Please design the steered nose leg of a drone that lands on grass. Datum: the wheel's centre, with z along the steering axis, which passes through it.

The leg turns in two plain bushes of 5 mm bore, between z 142 and 167. Below them sits a shaft collar, its set screw at z 139.4; above them a steering arm, its set screw at z 170. Both screws are M3 and come in from the side. The arm turns the leg 30° each way with up to 0.8 N·m. Nothing may rise above z 180.

The wheel is 76 mm across and 25 mm wide, with a 22 mm hub and a 5 mm bore. A 5 mm collar holds it on each side.

The worst landing puts 104 N up and 52 N sideways on the tyre. The depot should be able to replace the leg alone. 100 a year.

One 5 mm spring steel wire can be leg, spring and axle at once, and a simple bender makes it.

From the steering axis it cranks sideways at z 72, runs down 26.5 mm beside the wheel's middle and turns in as the axle. That offset is set by the bend: with a 10 mm radius the axle is straight from 16.5 mm inward, and hub and collar reach 16.2 mm. The wire clears the tyre by about 25 mm on top, so that grass can pass. Because the wheel stays centred on the steering axis, an upward load doesn't turn it.

A set screw on round wire would slip, so two flats, 0.4 mm deep and 3.4 mm long, are ground for them. The worst place is the lower flat. The side load has a lever of 177 mm there, and as it springs the wheel about 25 mm aside, the upward load bends the leg too: (52 N x 177 mm + 104 N x 25 mm) / 11.1 mm³ = 1060 MPa, which spring wire bears and ordinary steel wouldn't.

The top ends at z 177. Zinc plating, baked afterwards against embrittlement, keeps off rust.

CAD program (CadQuery, mm):

```python
"""Nose leg."""

import math
import cadquery as cq

AXLE_D = 5
COLLAR_LENGTH = 5
NOSE_LEG_TOP, NOSE_LEG_KNEE, NOSE_LEG_OFFSET, NOSE_LEG_CRANK, NOSE_LEG_R, NOSE_AXLE_END = 177, 72, 26.5, 60, 10, 18
NOSE_BEARING = (143, 166)
STEER_Z = 174
BUSH_FLANGE = 1
NOSE_FLAT_DEPTH, NOSE_FLAT_LENGTH, STEER_GRUB = 0.4, 3.4, -4
LEG_COLLAR_Z = NOSE_BEARING[0] - BUSH_FLANGE - 0.1 - COLLAR_LENGTH
NOSE_FLATS = (LEG_COLLAR_Z + COLLAR_LENGTH / 2, STEER_Z + STEER_GRUB)


def bent_path(corners, radius):
    """Straight lines in the YZ plane with bends of one radius."""
    points = [cq.Vector(y, z, 0) for y, z in corners]
    path = cq.Workplane("YZ").moveTo(*corners[0])
    for before, corner, after in zip(points, points[1:], points[2:]):
        back = (before - corner).normalized()
        ahead = (after - corner).normalized()
        setback = radius / math.tan(back.getAngle(ahead) / 2)
        start = corner + back * setback
        end = corner + ahead * setback
        path = path.lineTo(start.x, start.y).tangentArcPoint((end.x, end.y), relative=False)
    return path.lineTo(*corners[-1])


def nose_leg_corners():
    drop = NOSE_LEG_OFFSET / math.tan(math.radians(NOSE_LEG_CRANK))
    return [(0, NOSE_LEG_TOP), (0, NOSE_LEG_KNEE), (NOSE_LEG_OFFSET, NOSE_LEG_KNEE - drop), (NOSE_LEG_OFFSET, 0), (-NOSE_AXLE_END, 0)]


leg = (
    cq.Workplane("XY", origin=(0, 0, NOSE_LEG_TOP))
    .circle(AXLE_D / 2)
    .sweep(bent_path(nose_leg_corners(), NOSE_LEG_R))
)

for z in NOSE_FLATS:
    flat = (
        cq.Workplane("XY", origin=(0, AXLE_D / 2 - NOSE_FLAT_DEPTH, z))
        .box(2 * AXLE_D, AXLE_D, NOSE_FLAT_LENGTH, centered=(True, False, True))
    )
    leg = leg.cut(flat)

result = leg
```
